- The handle by which a technician unlatches and withdraws an optical module, among neighbours on both sides.
- Datum: x from the module's nose face (forward is negative), y from mid-plane, z from 2.9 mm below the housing's heat sink face.
- It joins two steel prongs, 0.4 thick, at y ±8.25, z 2.8–10, reaching forward to x −5.8. Each has two eyes, 2 × 2.4, at x −4, z 4.6 and 8.1.
- Pull: 30 N straight forward; the first 2 mm moves a latch.
- A fibre plug, 12.4 wide and 7.7 high, centred at z 6.7, passes through it into the nose. Its 3 mm cable continues forward on that axis.
- Room: |y| up to 9.175, z −1 to 13.5, forward to x −60.
- Indoor use, gloved or bare fingers. 50,000 a year.

Fingers need a grip beyond the plug, and the cable must stay free. Two rails run beside the plug with 14.3 mm between them, and join in a pad that ends at x −49.

The material is a hard TPE, moulded directly over the prongs. It flows through the eyes, so the joint does not depend on adhesion. Tall roots cover the prongs with at least 0.6 mm outside and 0.8 mm inside.

The rails are 2 mm wide and 3 mm high. On their slope, after draft and rounded edges, about 5 mm² remains, so 15 N gives 3 MPa of tension; bending in the curves adds to it and needs a test.

They dip toward the front, which puts the pad under the cable. Its highest rib reaches about z 4.5, while the cable's underside is at z 5.2. The pad is 1.9 mm thick and has nine cross ribs, 0.45 mm high, against slipping.

The model, in CadQuery:

```python
"""Pull tab."""

import cadquery as cq
from math import cos, radians, sin, tan

WIDTH, HEIGHT = 18.35, 8.5  # QSFP module, SFF-8661
SINK_Z = 2.9  # the face under the host's heat sink
LABEL_Z = SINK_Z + HEIGHT
NOSE_TOP = LABEL_Z + 1.6
EDGE_R, PLAY, DRAFT = 0.2, 0.1, 1
LEAN = tan(radians(DRAFT))
STRIP, CORNER_R = 0.4, 0.2
ARM_Z, ARM_H = 7.1, 5.8
PRONG_Y, PRONG_Z = 8.25, 5.5
PRONG_X, ANCHOR_END, ANCHOR_Z, EYE_X, EYE_ZS, EYE_W, EYE_H = -5.8, -2.3, 2.8, -4, (4.6, 8.1), 2, 2.4  # inside the tab
TAB_X, TAB_TIP, TAB_Y, TAB_R, RAIL_W, RAIL_H = -1.4, -49.1, 9.15, 2, 2, 3
ROOT_X, ROOT_TOP, ROOT_R, THROAT_R = -7.2, 12.9, 3.5, 4.1
WAVE = [(TAB_TIP, 0), (-42, 0.3), (-34.5, 1.9), (-25.2, 5.1), (-18.5, 3.4), (ROOT_X - THROAT_R, 1.9)]  # underside of the rails
THUMB_X, THUMB_END, THUMB_T = -47.3, -33.3, 1.9
GRIP_X, GRIP_PITCH, GRIP_COUNT, GRIP_L, GRIP_W, GRIP_H = -43.9, 1.2, 9, 11, 0.65, 0.45


def make_prongs():
    """The ends of the slider's arms, which sit in the tab."""
    top = ARM_Z + ARM_H / 2
    side = cq.Workplane("XZ", origin=(0, PRONG_Y + STRIP / 2, 0))
    eyes = (  # the tab's plastic runs through them
        side.pushPoints([(EYE_X, z) for z in EYE_ZS])
        .slot2D(EYE_H, EYE_W, 90)
        .extrude(STRIP)
    )
    prong = (
        cq.Workplane("XZ", origin=(0, PRONG_Y + STRIP / 2, 0))
        .polyline([(PRONG_X, ANCHOR_Z), (ANCHOR_END, ANCHOR_Z), (ANCHOR_END, PRONG_Z), (0, PRONG_Z), (0, top), (PRONG_X, top)])
        .close()
        .extrude(STRIP)
        .edges("|Y")
        .fillet(CORNER_R)
        .cut(eyes)
    )
    return prong.mirror("XZ", union=True)


def wave(lift):
    """The points of the line of the tab's rails."""
    return [(x, z + lift) for x, z in WAVE]


def above_wave(lift):
    return (
        cq.Workplane("XZ")
        .spline(wave(lift), tangents=[(1, 0), (1, 0)])
        .lineTo(WAVE[-1][0], NOSE_TOP)
        .lineTo(TAB_TIP, NOSE_TOP)
        .close()
        .extrude(WIDTH, both=True)
    )


def drafted_block(x0, half_width, z0, height, taper):
    """A block with round corners and drafted sides, from x0 to beyond the tab's root."""
    x1 = 5
    outline = cq.Sketch().rect(x1 - x0, 2 * half_width).vertices().fillet(TAB_R)
    return cq.Workplane("XY", origin=((x0 + x1) / 2, 0, z0)).placeSketch(outline).extrude(height, taper=taper)


def polar(start, distance, angle):
    return (start[0] + distance * cos(radians(angle)), start[1] + distance * sin(radians(angle)))


def tab_body():
    rail_z, gap = WAVE[-1][1], TAB_Y - RAIL_W
    throat = (WAVE[-1][0], rail_z + RAIL_H + THROAT_R)
    neck_start = polar(throat, THROAT_R, -2)
    neck_end = polar(neck_start, ROOT_TOP - rail_z - RAIL_H - THROAT_R - ROOT_R + 0.25, 88)
    crown = polar(neck_end, ROOT_R, -2)
    crown_end = polar(crown, ROOT_R, 90)
    tab = (
        cq.Workplane("XZ")
        .spline(wave(0), tangents=[(1, 0), (1, 0)])
        .moveTo(*WAVE[0])
        .lineTo(TAB_TIP, RAIL_H)
        .spline(wave(RAIL_H), tangents=[(1, 0), (1, 0)])
        .threePointArc(polar(throat, THROAT_R, -46), neck_start)
        .lineTo(*neck_end)
        .threePointArc(polar(crown, ROOT_R, 134), crown_end)
        .lineTo(TAB_X - LEAN * (ROOT_TOP - PRONG_Z), crown_end[1])
        .lineTo(TAB_X, PRONG_Z)
        .lineTo(TAB_X - LEAN * (PRONG_Z - rail_z), rail_z)
        .lineTo(*WAVE[-1])
        .wire()
        .extrude(WIDTH, both=True)
    )
    tab = tab.intersect(drafted_block(TAB_TIP + PLAY, TAB_Y, -1, NOSE_TOP + 2, DRAFT / 2))

    # the opening between the rails
    tab = tab.cut(drafted_block(THUMB_END, gap, 0, NOSE_TOP + 1, -DRAFT / 2))

    # thumb recess, less its ribs
    ribs = (
        cq.Workplane("XY")
        .pushPoints([(GRIP_X + i * GRIP_PITCH, 0) for i in range(GRIP_COUNT)])
        .slot2D(GRIP_L, GRIP_W, 90)
        .extrude(ROOT_TOP)
        .cut(above_wave(THUMB_T + GRIP_H))
    )
    recess = drafted_block(THUMB_X, gap, 0, NOSE_TOP + 1, -DRAFT / 2).intersect(above_wave(THUMB_T)).cut(ribs)
    tab = tab.cut(recess)

    # round the rim of the upper faces, but not where it meets the end of the root
    rim = [
        f for f in tab.faces().vals()
        if f.normalAt().z > 0.02 and max(f.BoundingBox().ymax, -f.BoundingBox().ymin) > gap + 1
    ]
    rim_edges = [e for f in rim for e in f.Edges()]
    border = [e for e in rim_edges if sum(e.isSame(other) for other in rim_edges) == 1 and e.Center().x < TAB_X - 0.5]
    return tab.newObject(border).fillet(EDGE_R)


result = tab_body().cut(make_prongs())
```
